- Upper part of an autotransformer winding in a 220 V mains stabiliser, two transformers per unit, 2,400 a year.
- Turns 132 to 213, tapped at 132, 145, 160, 176, 194, 213, and 183 to 198 by threes.
- Current: 62.5 A continuous. Low cost counts.
- It is wound over an insulated ring: 201 outside, 89 bore, 106 high.
- Room: a tray of 226 bore; clamping takes 115 to 132 of height. Air and an M10 bolt pass through the bore.
- Each tap ends in a splice of bore 11, 16 across, which starts 120 from the axis and grips 15. The crimping head needs 11 between splices.
- Taps leave between 0° and 45°, within 55 of mid-height. The lower winding's 3.75 wire shares the first tap's splice; its other end leaves at 50°, 14 above mid-height.
- A thermistor 16 x 6 x 2.5 lies underneath at 114°, 30 below mid-height.

Low cost points to aluminium. Three 3.35 wires in hand give 26.4 mm², so 62.5 A is 2.4 A/mm². One wire of that section would be 5.8 thick and three times as stiff to wind.

The 81 turns put 243 wires round the ring. That takes two layers outside and four in the bore. The coil becomes 215 across and 125 high with a bore of 61, which suits tray and clamp.

At a tap the three wires come out and go back, or are doubled at the winding's ends, so six lie in the splice. Set in a ring they measure 10.7, which enters the 11 bore, and the lower winding's 3.75 wire fits in their middle.

The twelve taps fan out in three rows of four, 13° and 28 mm apart. Between splices that leaves 11.2 one way and 12 the other, enough for the crimping head.

The turns leave a pocket for the thermistor.

CAD program (CadQuery, mm):

```python
"""Tap winding. Three aluminium wires in hand, from the first tap to the last. Each tap keeps its enamel as far as its splice."""

import cadquery as cq

CORE_OD = 190
COMMON_OD, COMMON_ID, COMMON_H, COMMON_R, BARRIER_T = 200, 90, 105, 7, 0.5  # one layer of wire outside, two in the bore
COIL_OD = 215
COIL_ID = 61
COIL_H = 125
COIL_R = 18
WIRE_D = 3.35
COMMON_WIRE_D = 3.75
IN_HAND = 3
TURN_GAP = 5
NEUTRAL_END, SENSOR_END = (50, 14), (114, -30)
TAP_ENDS = [(NEUTRAL_END[0] - 13 * row, 28 * (k - 1.5)) for row in (3, 2, 1) for k in range(4)]
SPLICE_FROM = 120
SPLICE_GRIP = 15
WINDING_SENSOR = (16, 6, 2.5)


def lead_out(end, radius):
    """A workplane on the line along which an end leaves its toroid, z outward."""
    angle, z = end
    turn = cq.Location((0, 0, 0), (0, 0, 1), angle)
    return cq.Workplane(cq.Plane(turn * cq.Location((radius, 0, z), (0, 1, 0), 90)))


def ring(outside, inside, height, corner, grow=0):
    """A ring about the z axis with rounded corners, grown all round."""
    section = (
        cq.Sketch()
        .push([((outside + inside) / 4, 0)])
        .rect((outside - inside) / 2 + 2 * grow, height + 2 * grow)
        .reset()
        .vertices()
        .fillet(corner + grow)
    )
    return cq.Workplane("XZ").placeSketch(section).revolve(360, (0, 0, 0), (0, 1, 0))


def wound_layer(outer, inner, gaps=(NEUTRAL_END,)):
    """The shell between two rings. Its turns part where an end of the lower winding passes."""
    layer = outer.cut(inner)
    for end in gaps:
        layer = layer.cut(lead_out(end, CORE_OD / 2 - TURN_GAP).circle(TURN_GAP / 2).extrude(COIL_OD / 4))
    return layer


def tap_wires(end, radius, length):
    """A tap: three wires come out and go back, in a ring. At the winding's two ends they are doubled to fill the barrel."""
    return (
        lead_out(end, radius)
        .polarArray((WIRE_D + COMMON_WIRE_D) / 2 + 0.1, 0, 360, 2 * IN_HAND)
        .circle(WIRE_D / 2)
        .extrude(length)
    )


root, barrier = COIL_OD / 2 - WIRE_D, ring(COMMON_OD, COMMON_ID, COMMON_H, COMMON_R, BARRIER_T)
winding = wound_layer(ring(COIL_OD, COIL_ID, COIL_H, COIL_R), barrier, (NEUTRAL_END, TAP_ENDS[0]))
for end in TAP_ENDS:
    winding = winding.union(tap_wires(end, root, SPLICE_FROM + SPLICE_GRIP - root))

# the turns lie over the thermistor
sensor = lead_out(SENSOR_END, COMMON_OD / 2)
winding = winding.cut(
    sensor.box(*[size + 2 * BARRIER_T for size in WINDING_SENSOR], centered=(True, True, False), combine=False)
).cut(sensor.circle(TURN_GAP / 2).extrude(COIL_R, combine=False))

result = winding
```
